Four tubular legs carry a drone on the ground, and this part fixes one of them under the frame's 3 mm bottom plate. Measure from the point where the leg's axis meets the plate's underside, with x outboard. The leg is a 30 mm tube that leans outwards by 20° from upright. Four M5 screws come down through the plate at x −17 and 6, y ±25, and reach 9 mm in. The worst landing pushes the leg's foot up with 1,115 N, 273 mm outboard, and no brace can be counted on. The leg must come out for replacement. Expect mud and water, and make 240 a year.

The 20° lean has to be made somewhere, and making it in this part keeps both plate and tube plain. I mill it from 6061: a boss and bore along the leg, and a foot cut off at the angle of the plate.

The landing makes about 300 N·m where boss meets foot. With an outside of 36 mm over the 30.1 mm bore, that is about 130 MPa. The bore grips 56 mm of leg, and a cross hole for an M5 bolt, 50 mm down, keeps the leg in and lets it be changed. The hole runs fore and aft, where bending stresses least.

The foot is about 49 × 64 mm on the plate. It pries on its outer edge, so each inner screw sees 3.2 kN, or 228 MPa in an M5. The threads are 10.5 mm deep.

The part in FreeCAD (millimetres):

```python
"""Leg socket. Origin on the belly; z up the leg."""

import math

import FreeCAD as App
import Part
from FreeCAD import Vector

LEAD_IN = 0.8  # chamfer at the mouth of every seat
PLAY = 0.1  # of a precision tube, drawn to h11, in its socket
PITCH = {3: 0.5, 4: 0.7, 5: 0.8, 6: 1, 8: 1.25}  # ISO metric coarse
CLEAR = {3: 3.4, 4: 4.5, 5: 5.5, 6: 6.6, 8: 9}  # ISO 273 medium
LEG_D = 30
LEG_SPLAY = 20
BOSS_D = 36
BOSS_FLATS = 34.6
LEG_SEAT, LEG_BOSS, LEG_BOLT = 14, 70, 50  # down the leg from the belly
LEG_SCREWS = [(x, y) for x in (-17, 6) for y in (-25, 25)]
TO_Y = App.Rotation(Vector(1, 0, 0), -90)
FLIP = App.Rotation(Vector(1, 0, 0), 180)


def drill(places, d, depth):
    """Holes that go down the z of each place."""
    hole = Part.makeCylinder(d / 2, depth, Vector(0, 0, -depth))
    return [hole.transformed(place.toMatrix()) for place in places]


def tap(places, d, depth):
    """Blind threads, with the core hole running on below them."""
    return drill(places, d, depth) + drill(places, d - PITCH[d], depth + 2 * PITCH[d])


def seat(place, d, depth, lead=LEAD_IN):
    """A bore with a lead-in or a countersink, down the z of a place."""
    corners = [(0, 0), (d / 2 + lead, 0), (d / 2, -lead), (d / 2, -depth), (0, -depth), (0, 0)]
    profile = Part.Face(Part.makePolygon([Vector(r, 0, z) for r, z in corners]))
    bore = profile.revolve(Vector(0, 0, 0), Vector(0, 0, 1), 360)
    return bore.transformed(place.toMatrix())


def boss(place, d, flats, length, start=0):
    """A round boss up the z of a place, with two flats across its y for a cross bolt."""
    r, y = d / 2, flats / 2
    x = math.sqrt(r**2 - y**2)
    a, b = Vector(x, -y, start), Vector(x, y, start)
    c, e = Vector(-x, y, start), Vector(-x, -y, start)
    section = Part.Wire([
        Part.Arc(a, Vector(r, 0, start), b).toShape(),
        Part.LineSegment(b, c).toShape(),
        Part.Arc(c, Vector(-r, 0, start), e).toShape(),
        Part.LineSegment(e, a).toShape(),
    ])
    solid = Part.Face(section).extrude(Vector(0, 0, length - start))
    return solid.transformed(place.toMatrix())


level = App.Placement(Vector(0, 0, 0), App.Rotation(Vector(0, 1, 0), LEG_SPLAY))

socket = Part.makeBox(46, 64, 30, Vector(-26.5, -32, -16))
socket = socket.makeFillet(4, [e for e in socket.Edges if abs(e.Length - 30) < 1e-6])
above = Part.makeBox(100, 100, 50, Vector(-50, -50, 0))
socket = socket.cut(above.transformed(level.toMatrix()))

socket = socket.fuse(boss(App.Placement(Vector(0, 0, 0), FLIP), BOSS_D, BOSS_FLATS, LEG_BOSS, 15))
socket = socket.removeSplitter()
socket = socket.cut(seat(App.Placement(Vector(0, 0, -LEG_BOSS), FLIP), LEG_D + PLAY, LEG_BOSS - LEG_SEAT))

holes = drill([App.Placement(Vector(0, BOSS_D, -LEG_BOLT), TO_Y)], CLEAR[5], 2 * BOSS_D)
holes += tap([level * App.Placement(Vector(x, y, 0), App.Rotation()) for x, y in LEG_SCREWS], 5, 10.5)
for hole in holes:
    socket = socket.cut(hole)

result = socket.removeSplitter()
Part.show(result)
```
